- Rotor shaft of a 100 W servo motor, 6,000 rpm at most.
- Datum: the motor's mounting face; minus is forward.
- Output: 8 h6 from -25 to -4, 3 x 3 x 12.5 key, M3 thread 6 deep in the end.
- Flange neck: 9.6 bore, from 2 to 8.
- Front bearing 9 x 20 x 6, from 8.8 to 14.8, fitted from the front. A spring pushes it rearward with 25 N.
- Rotor core: bore 10.0 from 17 to 53, opened to 10.6 up to 22; a 14 mm recess in front of it. Pushed on from the rear, it must carry 0.95 N m.
- Rear bearing 6 x 17 x 6, from 61 to 67; takes the thrust both ways.
- Encoder hub: 5.0 bore, 6 deep, from 67. It must clamp the rear bearing's inner ring, by an M2.5 screw that reaches to 67.5.
- Loads: 68 N radial at -12.5, 58 N axial.
- 60,000 a year.

Everything slides on from one end or the other, so the diameters step down both ways from an 11.5 collar between 14.8 and 17. The collar stops the front bearing on one side and the core on the other.

Bending is greatest at the front bearing: 68 N x 24.3 mm = 1,650 N mm, or 23 MPa on 9 mm. C45 has ample strength for that, turned and then ground on its seats between centres. For those centres both tapped holes have a 60° countersink: in a plain mouth a centre would bear only on the thread's edge, and the seats might not run true. It is 3.6 wide at the M3 thread, which leaves 0.4 under the keyway there, and 3.2 wide at the M2.5 thread.

The core is held by a straight knurl, 10.08 over its crests, from 17 to 30. It grips only beyond 22, over 8 mm, and a ground 9.99 seat behind it centres the core. The peak torque there is a force of 0.95 N m / 5.04 mm = 188 N.

The rear seat is 5.7 long under a 6 mm ring and the tail ends at 72.8, short of the hub bore's floor. The hub's screw therefore pulls on the ring and not on the shaft's end.

The keyway is open at the tip and 1.8 deep, which leaves 0.7 of steel over the M3 thread.

The model, in build123d:

```python
"""Shaft."""

import math
from build123d import *

M2, M25, M3 = 2, 2.5, 3
PITCH = {M2: 0.4, M25: 0.45, M3: 0.5}
DRILL_POINT = 140
LEAD_IN = 0.3
FLANGE_T = 6
SPIGOT_H = 2
FRONT_BEARING = (9, 20, 6)  # 699
REAR_BEARING = (6, 17, 6)  # 606: 23,000 hours at 58 N of thrust on top of the preload
WAVE_HIGH = 0.8
WAVE_AT = FLANGE_T + SPIGOT_H
FRONT_BEARING_AT = WAVE_AT + WAVE_HIGH
REAR_BEARING_AT = 61
LAYERS = 68
LAMINATION_T = 0.5
STACK, STACK_AT = LAYERS * LAMINATION_T, 18
MAGNET_L = 18
MAGNET_ROWS = 2
MAGNET_AT = STACK_AT + (STACK - MAGNET_ROWS * MAGNET_L) / 2
CORE_BORE = 10
CORE_PLAY = 0.01
CORE_LIP = 1
KNURL_D, KNURL_L = 10.08, 13  # a straight knurl holds it and carries the torque; it is drawn smooth, at its crests
TROUGH_DEEP = CORE_LIP
CORE_AT, CORE_L = MAGNET_AT - CORE_LIP, MAGNET_ROWS * MAGNET_L + 2 * TROUGH_DEEP
SHAFT_D, SHAFT_OUT, SHAFT_CHAMFER = 8, 25, 0.4
SEAL_LAND_D, SEAL_LAND_AT, SEAL_LAND_CONE = 8.9, -3.5, 1
COLLAR_D, WAIST_D, TAIL_D, TAIL_PLAY, SHAFT_END_AT = 11.5, 8, 5, 0.006, 72.8  # the tail is h5 in the hub's H6
REAR_SEAT_L, BEARING_PRESS = 5.7, 0.006  # k5; both bearings are C3, so that they keep play when pressed on and warm
KEY_W = 3
KEYWAY_L = 14
KEYWAY_DEEP = 1.8
KEYWAY_W = KEY_W - 0.02  # the middle of P9
END_THREAD_L, TAIL_THREAD_L = 6, 6.2
CENTRE_ANGLE, END_CENTRE_D, TAIL_CENTRE_D = 60, 3.6, 3.2  # countersinks at the threads' mouths, in which the shaft runs while it is ground


def slope(angle):
    return math.tan(math.radians(angle))


def half_section(points):
    """A section of (radius, z) to revolve about z."""
    with BuildSketch(Plane.XZ) as section:
        with BuildLine():
            Polyline(points, close=True)
        make_face()
    return section.sketch


def drilled_depth(d, thread):
    return thread + 1.6 * PITCH[d]


def tapped(d, thread, centre):
    """A blind tapped hole that goes from z = 0 toward -z, with a countersink as wide as centre at its mouth."""
    core, deep = (d - PITCH[d]) / 2, drilled_depth(d, thread)
    sink = (centre - d) / 2 / slope(CENTRE_ANGLE / 2)
    with BuildPart() as hole:
        revolve(half_section([(0, 0), (centre / 2, 0), (d / 2, -sink), (d / 2, -thread), (core, -thread), (core, -deep), (0, -deep - core / slope(DRILL_POINT / 2))]), Axis.Z)
    return hole.part


def top_plane(y, z):
    """Faces +y, the keyway's side: its x lies along the shaft's axis and its y across."""
    return Plane(origin=(0, y, z), x_dir=(0, 0, 1), z_dir=(0, 1, 0))


def shaft_outline():
    """(radius, z) from the tip to the tail; z = 0 lies in the mounting face."""
    tip, land, front, core = SHAFT_D / 2, SEAL_LAND_D / 2, (FRONT_BEARING[0] + BEARING_PRESS) / 2, (CORE_BORE - CORE_PLAY) / 2
    rear, tail = (REAR_BEARING[0] + BEARING_PRESS) / 2, (TAIL_D - TAIL_PLAY) / 2
    collar, core_end, seat_end = FRONT_BEARING_AT + FRONT_BEARING[2], CORE_AT + CORE_L - TROUGH_DEEP, REAR_BEARING_AT + REAR_SEAT_L
    return [(tip - SHAFT_CHAMFER, -SHAFT_OUT), (tip, SHAFT_CHAMFER - SHAFT_OUT), (tip, SEAL_LAND_AT), (land, SEAL_LAND_AT + SEAL_LAND_CONE), (land, WAVE_AT), (front, WAVE_AT + LEAD_IN),
            (front, collar), (COLLAR_D / 2, collar), (COLLAR_D / 2, MAGNET_AT), (KNURL_D / 2, MAGNET_AT), (KNURL_D / 2, MAGNET_AT + KNURL_L), (core, MAGNET_AT + KNURL_L),
            (core, core_end - 1), (core - LEAD_IN, core_end), (WAIST_D / 2, core_end), (WAIST_D / 2, REAR_BEARING_AT),
            (rear, REAR_BEARING_AT), (rear, seat_end - LEAD_IN), (rear - LEAD_IN / 2, seat_end), (tail, seat_end), (tail, SHAFT_END_AT - LEAD_IN), (tail - LEAD_IN, SHAFT_END_AT)]


with BuildPart() as shaft:
    revolve(half_section([(0, -SHAFT_OUT), *shaft_outline(), (0, SHAFT_END_AT)]), Axis.Z)
    with BuildSketch(top_plane(SHAFT_D / 2, -SHAFT_OUT)):
        SlotOverall(2 * KEYWAY_L, KEYWAY_W)
    extrude(amount=-KEYWAY_DEEP, mode=Mode.SUBTRACT)
    with Locations(Location((0, 0, -SHAFT_OUT), (180, 0, 0))):
        add(tapped(M3, END_THREAD_L, END_CENTRE_D), mode=Mode.SUBTRACT)
    with Locations((0, 0, SHAFT_END_AT)):
        add(tapped(M25, TAIL_THREAD_L, TAIL_CENTRE_D), mode=Mode.SUBTRACT)

result = shaft.part
```
